- Fixed column of a welding robot; it carries the turning upper part and houses its motor. Datum: underside, on the turning axis.
- Below: floor plate, eight M10 from underneath on a 370 mm circle.
- Above: bearing ring Ø240, seat at z 415, twelve M8 on 217 mm.
- Motor flange: rim Ø176, seat at z 359, twelve M8 on 158 mm, body Ø138 below it. It must run true to the bearing. The motor enters from below; its plugs, at z 177 and 222, are reached by hand from the +y side.
- Stop block: 24 mm wide foot on a flat at y 123, two M10 at z 364 and 404; 15 kN sideways, at radius 152.
- Two M32 x 1.5 cable glands at x ±38, y 214, z 65.
- Two cables come up at radius 157, at 0° and 45°, in grommets for 33 mm holes, and loop round the column: stay inside radius 136 above z 141.
- A sheet skirt Ø360 turns with the upper part and hangs down to z 141, over the cables and the hand hole.
- Between bearing and motor flange: a strain wave gear in grease, with an M8 drain plug on the -y side at z 384.
- On the foot: M6 earth screw at x 0, y 214, z 35; rating plate on the -y side, four M3; two M6 at radius 195, at 10° and 21°, for the gauge that zeroes the turning axis.
- Peak 560 N m twisting, 1,170 N m tilting. Spatter and dust. 400 a year.

The piece stands still, so its mass costs no motor torque, and cast iron gives stiffness cheaply. At 400 a year a sand pattern pays, and one core forms both the wide foot and the slim column.

The column is 256 mm across at the top and widens with 1° of draft to 266 mm, inside the cable loops. Below the motor flange's ledge the walls are 7 to 9 mm; between the two seats the wall is 32 mm. The deck between column and foot carries the tilting moment in bending, roughly 1,170,000 / (205 × 10²) = 57 MPa at 10 mm thick. It keeps that thickness all the way across, so that no spot in it freezes last. The foot's wall is only 8 mm and freezes first, so it can't feed the deck; grey iron swells as its graphite forms and needs little feeding at this thickness.

An inward rim 20 mm thick gives the M10 foot screws their thread. Bearing seat and motor flange seat are ground in one holding with 0.02 mm of play, which keeps them true to each other. A 90 x 100 mm hand hole faces the motor's plugs. The stop block stands in a milled slot, which takes its sideways load. That load meets the block 29 mm out from the flat, though, and tips it, so the two screws still hold about 20 kN each; M10 of class 8.8 stand 34 kN.

CAD program (CadQuery, mm):

```python
"""Pedestal."""

import math
import cadquery as cq

DRAFT = 1
LEAD_IN = 0.4
PITCH = {3: 0.5, 4: 0.7, 5: 0.8, 6: 1, 8: 1.25, 10: 1.5, 12: 1.75, 30: 1.5, 32: 1.5}


def polar(r, angle):
    return r * math.cos(math.radians(angle)), r * math.sin(math.radians(angle))


def circle(r, count, start=0):
    return [polar(r, start + 360 * k / count) for k in range(count)]


def lean(depth):
    """How far a drafted wall leans in over that depth."""
    return depth * math.tan(math.radians(DRAFT))


def turn(axis, angle):
    return cq.Location((0, 0, 0), axis, angle)


def on(face, at, points):
    """Places on the face that looks along "+X" ... "-Z"; points are the two other coordinates, in x, y, z order."""
    k = "XYZ".index(face[1])
    normal = tuple(int(face[0] + "1") * (i == k) for i in range(3))
    return [cq.Location(cq.Plane((*p[:k], at, *p[k:]), None, normal)) for p in points]


def radial(r, z, angles):
    return [turn((0, 0, 1), a) * cq.Location((r, 0, z), (0, 1, 0), 90) for a in angles]


def turned(profile):
    """Revolves (radius, height) points about Z; a third number rounds that corner."""
    sketch = cq.Sketch().polygon([p[:2] for p in (*profile, profile[0])])
    for p in profile:
        if len(p) > 2:
            corner = cq.selectors.NearestToPointSelector((p[0], p[1], 0))
            sketch = sketch.vertices(corner).fillet(p[2]).reset()
    return cq.Workplane("XZ").placeSketch(sketch).revolve(360, (0, 0, 0), (0, 1, 0))


def seat(mouth, floor, d):
    """A bore with a lead-in at its mouth."""
    return turned([(0, floor), (d / 2, floor), (d / 2, mouth - LEAD_IN), (d / 2 + LEAD_IN + 1.5, mouth + 1.5), (0, mouth + 1.5)])


def hole_tool(d, depth, kind):
    """"through", "tap" (through) or "blind tap"."""
    r, mouth = d / 2, 1
    if kind == "blind tap":
        core, deep = r - PITCH[d] / 2, depth + 3 * PITCH[d]
        floor = [(r, -depth), (core, -depth), (core, -deep), (0, -deep - core * math.tan(math.radians(20)))]
    else:
        floor = [(r, -depth - 0.5), (0, -depth - 0.5)]
    return turned([(0, mouth), (r, mouth), *floor]).val()


FOOT_BOLTS = circle(185, 8, 22.5)
STOCK = 3  # on machined faces of the large castings
FOOT_R, FOOT_H, DECK_Z, COLUMN_R, COLUMN_H, IRON_WALL = 212, 128, 137, 128, 419, 7
WAIST_BEARING_Z = 415
WAIST_BEARING_D = 240
WAIST_FIT = 0.02  # play of bearing and motor flange in their seats, which are ground in one holding, so that flexspline and circular spline run true
WAIST_SEAT_D = WAIST_BEARING_D + WAIST_FIT
LEDGE_Z, LEDGE_TOP, LEDGE_D, LEDGE_BORE, THROAT_D = 359, 365, 176, 142, 192  # seat of the motor flange
GLAND_PAD_Y = 214
GLAND_PAD_W = 140
GLAND_X = 38
GLAND_Z = 65
GLAND_D = 32
STOP_SEAT_Y, STOP_FOOT_W, STOP_Z, STOP_SPAN = 123, 24, 384, (352, 426)  # the stop block stands in a slot
DECK_T = 10  # even from the column to the shoulder, so that no spot freezes last
DECK_ANGLES, DECK_HOLE_R = (0, 45), 157  # ways for the power and the feedback trunk
DECK_HOLES = [polar(DECK_HOLE_R, a) for a in DECK_ANGLES]
DRAINS = circle(148, 8, 22.5)  # under the skirt; the casting is clamped through them
WAIST_OUTER_BOLTS = circle(108.5, 12, 15)
LEDGE_BOLTS = circle(79, 12, 15)
STOP_BOLTS = [(0, STOP_Z + 20), (0, STOP_Z - 20)]
GREASE_DRAIN = radial(COLUMN_R + 0.6, STOP_Z, [-90])  # of the waist's gear room
DECK_R, MARK_R, MARK_ANGLES = 178, 195, (10, 21)  # two threads in the foot's sloping shoulder take the gauge that zeroes the waist
FOOT_SLOPE = (DECK_Z - FOOT_H) / (FOOT_R - lean(FOOT_H + STOCK) - DECK_R)
MARKS = [
    turn((0, 0, 1), a)
    * cq.Location((MARK_R, 0, DECK_Z - FOOT_SLOPE * (MARK_R - DECK_R)), (0, 1, 0), math.degrees(math.atan(FOOT_SLOPE)))
    for a in MARK_ANGLES
]
RATING_ANGLES = (-108, -72)
RATING_Z = 76
RATING_H = 40
RATING_R = FOOT_R - lean(RATING_Z + STOCK) + 0.1
RATING_AT = cq.Location((0, -RATING_R, RATING_Z), (1, 0, 0), -DRAFT) * cq.Location((0, RATING_R, 0))  # it leans with the foot's draft
RATING_SCREWS = [p for z in (5, RATING_H - 5) for p in radial(RATING_R, z, (RATING_ANGLES[0] + 1.5, RATING_ANGLES[1] - 1.5))]
PEDESTAL_HOLES = {  # places, d, depth, kind
    "drains": (on("+Z", DECK_Z, DRAINS), 8.5, 12, "through"),
    "foot": (on("-Z", 0, FOOT_BOLTS), 10, 20, "tap"),
    "bearing": (on("+Z", WAIST_BEARING_Z, WAIST_OUTER_BOLTS), 8, 18, "blind tap"),
    "ledge": (on("+Z", LEDGE_Z, LEDGE_BOLTS), 8, 22, "tap"),
    "stop": (on("+Y", STOP_SEAT_Y, STOP_BOLTS), 10, 17, "blind tap"),
    "glands": (on("+Y", GLAND_PAD_Y, [(GLAND_X, GLAND_Z), (-GLAND_X, GLAND_Z)]), GLAND_D, 20, "tap"),
    "earth": (on("+Y", GLAND_PAD_Y, [(0, 35)]), 6, 12, "tap"),
    "grease": (GREASE_DRAIN, 8, 10, "blind tap"),
    "grease way": (GREASE_DRAIN, 8 - PITCH[8], 34, "through"),
    "marks": (MARKS, 6, 12, "tap"),
    "rating": ([RATING_AT * p for p in RATING_SCREWS], 3, 9, "tap"),
}


def pedestal_casting():
    top = COLUMN_H + STOCK
    body = turned([(0, -STOCK), (FOOT_R, -STOCK), (FOOT_R - lean(FOOT_H + STOCK), FOOT_H, 12), (DECK_R, DECK_Z),
                   (COLUMN_R + lean(top - DECK_Z), DECK_Z, 5), (COLUMN_R, top), (0, top)])
    y0, y1 = 170, GLAND_PAD_Y + STOCK + 1
    gland_pad = (
        cq.Workplane("XY", origin=(0, (y0 + y1) / 2, -STOCK))
        .placeSketch(cq.Sketch().rect(GLAND_PAD_W, y1 - y0).vertices().fillet(6))
        .extrude(105 + STOCK, taper=DRAFT)
    )
    return body.union(gland_pad)


def pedestal_core():
    foot, column, ledge, throat = FOOT_R - IRON_WALL - 2, COLUMN_R - IRON_WALL + 2, LEDGE_BORE / 2, THROAT_D / 2
    core = turned([(0, -30), (163, -30), (165, -STOCK), (165, 20, 4), (foot, 20, 4), (foot - 1, FOOT_H - IRON_WALL, 8),
                   (DECK_R, DECK_Z - DECK_T), (column + 3, DECK_Z - DECK_T, 8), (column - 1, LEDGE_Z - 30, 8),
                   (ledge, LEDGE_Z - 18), (ledge, LEDGE_TOP), (throat, LEDGE_TOP, 4), (throat, COLUMN_H + STOCK),
                   (throat - 2, COLUMN_H + 30), (0, COLUMN_H + 30)])
    for x, y in DECK_HOLES:
        core = core.union(turned([(0, 110), (17, 110), (16, DECK_Z + 15), (0, DECK_Z + 15)]).translate((x, y, 0)))
    return core


stop_slot = (
    cq.Workplane("XY", origin=(0, STOP_SEAT_Y, STOP_SPAN[0] - 12))
    .box(STOP_FOOT_W, 10, COLUMN_H + 12 - (STOP_SPAN[0] - 12), centered=(True, False, False))
    .edges("|Y")
    .fillet(11)
)
# behind the skirt, to the waist motor's plugs
hand_hole = (
    cq.Workplane("XY", origin=(0, 100, 155))
    .box(90, 40, 100, centered=(True, False, False))
    .edges("|Y")
    .fillet(20)
)

pedestal = (
    pedestal_casting()
    .cut(pedestal_core())
    .cut(cq.Workplane("XY", origin=(0, 0, -10)).rect(460, 460).extrude(10))
    .cut(cq.Workplane("XY", origin=(0, 0, COLUMN_H)).circle(150).extrude(10))
    .cut(seat(COLUMN_H, WAIST_BEARING_Z, WAIST_SEAT_D))
    .cut(seat(LEDGE_TOP, LEDGE_Z, LEDGE_D))
    .cut(cq.Workplane("XY", origin=(0, GLAND_PAD_Y, -10)).box(180, 10, 130, centered=(True, False, False)))
    .cut(stop_slot)
    .cut(hand_hole)
)
for places, d, depth, kind in PEDESTAL_HOLES.values():
    tool = hole_tool(d, depth, kind)
    pedestal = pedestal.cut(cq.Compound.makeCompound([tool.moved(place) for place in places]))

result = pedestal
```
